Two arms of a kitchen hand tool turn on this pin through 28.5° at every squeeze, for 10,000 squeezes.

Working outward from the middle: a leaf spring 12 mm wide is folded round the pin and bears on it; then come the moving arm's two cheeks, 1 mm thick and 15.0 mm over the outside; then the frame's ears, 0.8 mm thick and 17.0 mm over the outside. All four holes are 3.1 mm. The ears must not be drawn together, or the cheeks will bind with their 0.2 mm a side.

The greatest load is about 50 N across the pin, while the tool is locked for storage. Another pin's 4 mm head sits 7 mm away, centre to centre. Keep within 4 mm outside each ear.

The pin must go in from one side at assembly and never come out. Acid juice, dishwasher, bare hands. Yearly need: 200,000.

Fifty newtons over two shear planes of a 3 mm pin is 50 / (2 × 7.07) = 3.5 MPa, so strength decides nothing here. The 3.1 mm holes set the shank at 3.0 mm, which leaves 0.1 mm to turn in.

It is a semi-tubular rivet, cold headed from 304 wire. Heading wastes no wire and suits the quantity, and the steel needs no plating. The near side has a smooth domed head, 5 mm across and 1.3 mm high, which clears the neighbouring 4 mm head.

The far end is hollow with a 0.5 mm wall, so it rolls over with little force on the ear. The straight part of the bore stops 0.6 mm inside the ear's outer face, within its 0.8 mm thickness, so the cheeks and the spring bear on a practically solid shank. The end is rolled over at 17.0 mm under the head, the ears' own width, so that they aren't drawn in on the cheeks.

CAD program (CadQuery, mm):

```python
"""Pivot rivet."""

from math import asin, cos, sin
import cadquery as cq

LOWER_HALF = 8.5  # half the width over the ears
PIVOT_D = 3
PIVOT_HEAD = 5
RIVET_DOME = 1.3
RIVET_RIM = 0.2
RIVET_WALL, RIVET_ROLL, RIVET_BORE_DEPTH = 0.5, 1.2, 0.6  # the hollow end, rolled over on the far ear


def rivet_section(d, head):
    """The origin is under the head; the shank points down."""
    grip, bore_r = 2 * LOWER_HALF, d / 2 - RIVET_WALL
    rise = RIVET_DOME - RIVET_RIM
    dome_r = ((head / 2) ** 2 + rise**2) / (2 * rise)
    mid = asin(head / 2 / dome_r) / 2  # halfway from the crown to the rim
    return (
        cq.Workplane("XZ")
        .moveTo(0, RIVET_DOME)
        .threePointArc((dome_r * sin(mid), RIVET_DOME - dome_r * (1 - cos(mid))), (head / 2, RIVET_RIM))
        .lineTo(head / 2, 0)
        .lineTo(d / 2, 0)
        .lineTo(d / 2, -grip)
        .lineTo(bore_r + RIVET_ROLL, -grip)
        .threePointArc((bore_r + RIVET_ROLL / 2, -grip - RIVET_ROLL / 2), (bore_r, -grip))
        .lineTo(bore_r, RIVET_BORE_DEPTH - grip)
        .lineTo(0, RIVET_BORE_DEPTH + bore_r / 2 - grip)
        .close()
    )


d = PIVOT_D
head = PIVOT_HEAD

rivet = rivet_section(d, head).revolve(360, (0, 0, 0), (0, 1, 0))

result = rivet
```
